Background: the middle joint of a robotic thumb bends through 39° on this pivot. All distances are from the thumb's mid-plane, along the joint's axis, the same on both sides.
- Inner segment: two bronze bushes of 3.03 mm bore and 1.9 mm length, with their outer faces at 6.2 mm.
- Outer segment: cheeks with reamed 2.98 mm holes from 7.75 to 8.7 mm. The pivot must stay fast in them.
- Beyond each hole is a recess 6 mm across, up to the cheek's outer face at 10.3 mm. Nothing may stand out of it.
- The pivot must not wander sideways, and must come out for repair.
- With 15 N on the thumb's tip, the joint carries about 225 N, half on each side.
- 600 a year.

Each side carries 113 N across the gap between bush and cheek. From the middle of the bush to the cheek is 2.5 mm, which bends the shaft with 283 N mm. I choose 42CrMo4, turned from bar.

The diameter is 3 mm. That gives 0.03 mm of running clearance in the bushes and 0.02 mm of grip in the cheeks. The length is 17.4 mm, so both ends finish level with the floors of the recesses.

The shaft is bored through and tapped M2 from both ends. A pan-head screw at each end overlaps the cheek, keeps the shaft from wandering and fits in the recess. Even with the bore, the bending stress is 283 / 2.13 = 133 MPa, low for this steel. Small chamfers at the ends lead it into the tight holes.

CAD program (CadQuery, mm):

```python
"""Thumb joint shaft."""

import cadquery as cq

SHAFT_D = 3

THUMB_JOINT_SHAFT_L = 17.4


def shaft_profile(length, d):
    return [(d / 2 - 0.15, length / 2), (d / 2, length / 2 - 0.3), (d / 2, 0.3 - length / 2), (d / 2 - 0.15, -length / 2)]


def shaft(length, thread, d=SHAFT_D):
    """A pivot that takes a screw in each end."""
    return (
        cq.Workplane("XZ")
        .polyline([(thread / 2, length / 2), *shaft_profile(length, d), (thread / 2, -length / 2)])
        .close()
        .revolve(360, (0, 0, 0), (0, 1, 0))
    )


def make_thumb_joint_shaft():
    return shaft(THUMB_JOINT_SHAFT_L, 2)


result = make_thumb_joint_shaft()
```
